- Lever on a drone's rudder, by which a pushrod turns it 25° each way.
- Datum: the rudder's hinge axis, at the lever's own height. Measure aft and out to the right, in mm.
- Pushrod: a ball link with a 2 mm stud, parallel to the hinge, at 8 aft and 22 out. The ball's centre stands 3.2 above the lever's upper face.
- Rudder: its right flank lies 7 out beside the hinge and slopes inward by 4.5° toward the rear.
- Behind that flank the rudder is solid from the hinge to 19 aft, and 14 high, but for the 3 mm hinge rod in its 3.3 mm bore. It can be slotted and drilled to suit.
- Worst load: a stalled servo pulls or pushes with 28 N along the rod near neutral, and with up to 34 N at the ends of travel.
- The club must be able to replace a broken one in the field with a small screwdriver.
- Outdoors, in sun and damp grass. Three a year, plus spares.

A blade lying parallel to the rod's pull is stiffest where it matters. It is 2.5 mm thick and about 13 mm wide where it leaves the foot. There 34 N at 14 mm gives 0.48 N m, or about 7 MPa in bending, which is low for PA12. It narrows toward the 2.2 mm hole for the ball stud. The ball stands beside the blade, 4.5 mm from its middle, so the rod also twists it with 0.15 N m. Where the blade is narrowest, 8 mm, that gives about 11 MPa in shear, which PA12 bears too.

The blade's root goes on through the foot into a slot in the rudder, so the slot's ends take much of the rod's force.

The foot is 11 × 14 mm and 1.5 mm thick, tilted by the flank's 4.5° so that it lies flat. Two 2.2 mm tapping screws, 4.3 mm to each side of the blade's middle, hold it and can be undone in the field. The ball link stands over the upper screw, so it is first prised off its ball with the screwdriver. The stud's nut takes a 4 mm spanner, so each spare must be kept with its ball and nut already fitted.

At this quantity sintering beats a mould. The blade is printed lying flat, so its layers run along the pull, and the horn is painted black.

CAD program (CadQuery, mm):

```python
"""Rudder horn: a blade on a foot, which two screws hold. The origin lies on the hinge axis; X runs aft and Z out to the right."""

import math
import cadquery as cq

EDGE = 1.2  # thickness of trailing edges
FIN = [(27, 549, 0, 856, 0, 24, 0), (301, 701, 0, 856, 0, 15, 0)]
RUDDER = (FIN, 775, 28, 300)  # surface, y, start, end
RUDDER_LINK = 95
HORN_HOLE, HORN_T = (8, 22), 2.5  # aft of the hinge and out from it
HORN_ROOT, HORN_FOOT, HORN_SCREWS = (4, 17), (14, 1.5), (10, 4.3)  # from and to aft of the hinge; on the rudder: width, thickness; aft and to each side


def station(surface, s):
    """The row of a straight-tapered surface at s."""
    a, b = surface
    return tuple(p + (q - p) * (s - a[0]) / (b[0] - a[0]) for p, q in zip(a, b))


def contour(row, u, side):
    """The point at the share u of the chord: side 1 on top, -1 below, 0 on the camber line (NACA four-digit form)."""
    s, y0, z0, y1, z1, thick, camber = row
    half = 5 * thick * (0.2969 * u**0.5 - 0.126 * u - 0.3516 * u**2 + 0.2843 * u**3 - 0.1036 * u**4) + u * EDGE / 2
    bow = camber * (1 - ((u - 0.4) / (0.4 if u < 0.4 else 0.6)) ** 2)
    return cq.Vector(s, y0 + (y1 - y0) * u, z0 + (z1 - z0) * u + bow + side * half)


def on_skin(surface, s, y, side):
    row = station(surface, s)
    return contour(row, (y - row[1]) / (row[3] - row[1]), side)


def hinge(flap, s):
    """The point of a hinge line at s, and the radius of the control surface's nose there."""
    surface, y, start, end = flap
    ends = [[on_skin(surface, e, y, side) for side in (1, -1)] for e in (start, end)]
    top, bottom = (a + (b - a) * ((s - start) / (end - start)) for a, b in zip(*ends))
    return (top + bottom) * 0.5, (top.z - bottom.z) / 2


def horn_foot():
    """The middle of the rudder horn's foot, on the rudder's flank, in the horn's own frame."""
    centre, r = hinge(RUDDER, RUDDER_LINK - HORN_T / 2)
    slope = math.asin((r - EDGE / 2) / (FIN[0][3] - centre.y))
    return cq.Plane(
        origin=(HORN_SCREWS[0], 0, r / math.cos(slope) - HORN_SCREWS[0] * math.tan(slope)),
        xDir=(math.cos(slope), 0, -math.sin(slope)),
        normal=(math.sin(slope), 0, math.cos(slope)),
    )


def make_horn():
    aft, out = HORN_HOLE
    return (
        cq.Workplane("XZ")
        .moveTo(HORN_ROOT[0], -2)
        .lineTo(HORN_ROOT[1], -2)
        .lineTo(HORN_ROOT[1], 8)
        .lineTo(aft + 4, out)
        .threePointArc((aft, out + 4), (aft - 4, out))
        .close()
        .moveTo(aft, out)
        .circle(1.1)
        .extrude(HORN_T / 2, both=True)
    )


foot_outline = (
    cq.Sketch()
    .rect(HORN_ROOT[1] - HORN_ROOT[0] - 2, HORN_FOOT[0])
    .vertices()
    .fillet(2)
    .reset()
    .push([(0, -HORN_SCREWS[1]), (0, HORN_SCREWS[1])])
    .circle(1.2, mode="s")
    .reset()
)
foot = cq.Workplane(horn_foot()).placeSketch(foot_outline).extrude(HORN_FOOT[1])

result = make_horn().union(foot)
```
